Core of the piston in an air cylinder of 4.00 mm bore. It carries two rubber cup seals back to back and centres the rod's rear end.

- Stem of the rod: 1.36 mm across, passing through; no air may leak along it.
- A flat washer, 3.5 mm across with a 1.4 mm hole, closes each end. Rod shoulder and rivet clamp the three together, and a blow of up to 80 N passes through them. The washers may stand up to 5 mm apart.
- Cups: each 1.4 mm wide, made to seal between a 2.2 mm shaft and the bore. Each needs a flat wall behind its heel and a little end play, and has to go on without much stretching.
- Barrel: phosphor bronze, honed. The rod has its own long bearing further forward, which the piston must not fight.
- Up to 500 mm/s, greased. 10,000 a year.

If the cups are to go on without stretching over a flange, the ends must stay open. So this is a spool with one land in the middle and a plain hub on each side; the washers close it later.

The land is 3.94 mm across, 0.06 mm under the bore, and only 1 mm wide. It centres the piston and can still tilt a little, so the rod's own bearing sets the direction. Its two faces back the cups' heels. Each hub is 2.2 mm across and 1.6 mm long, which gives a 1.4 mm cup 0.2 mm of end play.

The hole is 1.4 mm, with room for a film of anaerobic retainer on the stem. The hub's end face carries the blow on 1.7 mm², or 47 MPa.

303 stainless cuts freely and runs well on bronze. Land, hubs and hole are turned in one chucking, so they run true. Both ends are alike, so it can't be fitted the wrong way round.

The part in CadQuery (millimetres):

```python
"""Piston. Origin in its middle; both ends are alike."""

import cadquery as cq

BORE = 4
EDGE = 0.1  # broken edges
STEM_HOLE_D = 1.4  # in spool and washers
HUB_D, HUB_L, HUB_EDGE = 2.2, 1.6, 0.05
LAND_L, LAND_PLAY = 1, 0.06  # the only land that touches the bore, so the piston can't cock in it
SPOOL_L = 2 * HUB_L + LAND_L


def spool_outline():
    """From the middle of the land to the end of a hub."""
    land, hub, side, end = (BORE - LAND_PLAY) / 2, HUB_D / 2, LAND_L / 2, SPOOL_L / 2
    return [(0, land), (side - EDGE, land), (side, land - EDGE), (side, hub), (end - HUB_EDGE, hub), (end, hub - HUB_EDGE)]


piston = (
    cq.Workplane("XY")
    .polyline([(0, 0), *spool_outline(), (SPOOL_L / 2, 0)])
    .close()
    .revolve(360, (0, 0, 0), (1, 0, 0))
    .faces(">X")
    .workplane(origin=(0, 0, 0))
    .cskHole(STEM_HOLE_D, STEM_HOLE_D + 2 * HUB_EDGE, 90)
    .mirror("YZ", union=True)
)

result = piston
```
